- Pins a catapult's tail shoe to grass or soil.
- Datum: the shoe's top face. The shoe is 3 mm thick, with 10.5 mm holes.
- Four pegs share up to 2,300 N along the ground when the carriage is stopped, about 575 N each. The launch itself pushes the other way.
- Driven with a hammer, pulled out again after each session, and likely to meet stones.
- It must hold the shoe down as well as in place. The rail rises at 15 to 25°, so the same stop lifts the shoe with 600 to 970 N. At 15° that is up to about 180 N a peg; at 25° the pull passes ahead of the front two, which must hold about 625 N each.
- All four are carried by hand with the launcher, so about 200 g each is the limit.
- Wet soil; 800 a year.

A 10 mm rod fits the shoe's holes with 0.5 mm of play. At 250 mm long it weighs about 0.16 kg and puts nearly all its length in the ground.

The weakest soil that still holds the peg resists evenly over all 247 mm in the ground, one way in the top 175 mm and the other way below. The peg then bends most 102 mm down, with 575 × 51 = 29 N·m, or 300 MPa on 98 mm³. C45 yields at about 340 MPa, so it just carries that, where mild steel would bend, and it withstands stones and hammer blows better. Such soil must press back with 0.56 MPa, as firm ground can; in soft wet soil the pegs may drag. At 25° the rail's pull meets the ground 69 mm behind the shoe's pin, and the front pegs stand at 95 mm. The shoe then tips on its rear edge, at 185 mm, and the front two hold 970 × 116 / 90 = 1,250 N, or 625 N each. How well a peg grips, along the ground and against the lift of up to 625 N, depends on the soil and must be tested.

The head is 18 mm across and 4 mm thick. It overlaps the hole all round, so it holds the shoe down, and it gives the hammer a face. It is upset from the rod itself: about 13 mm of bar fills it, with no weld to crack and little waste. The last 14 mm are turned to a blunt point, 2 mm across. Black paint slows the rust.

The part in build123d (millimetres):

```python
"""Peg."""

from build123d import *

PEG_D = 10
PEG_L = 250
PEG_HEAD_D = 18
PEG_HEAD_T = 4
PEG_POINT = 14


def turned(outline):
    """A round piece from its half section, as (radius, z)."""
    with BuildPart() as piece:
        with BuildSketch(Plane.XZ) as half:
            Polygon(*outline, align=None)
        revolve(half.sketch, Axis.Z)
    return piece.part


r = PEG_D / 2

result = turned([(0, PEG_HEAD_T), (PEG_HEAD_D / 2, PEG_HEAD_T), (PEG_HEAD_D / 2, 0), (r, 0), (r, PEG_POINT - PEG_L), (1, -PEG_L), (0, -PEG_L)])
```
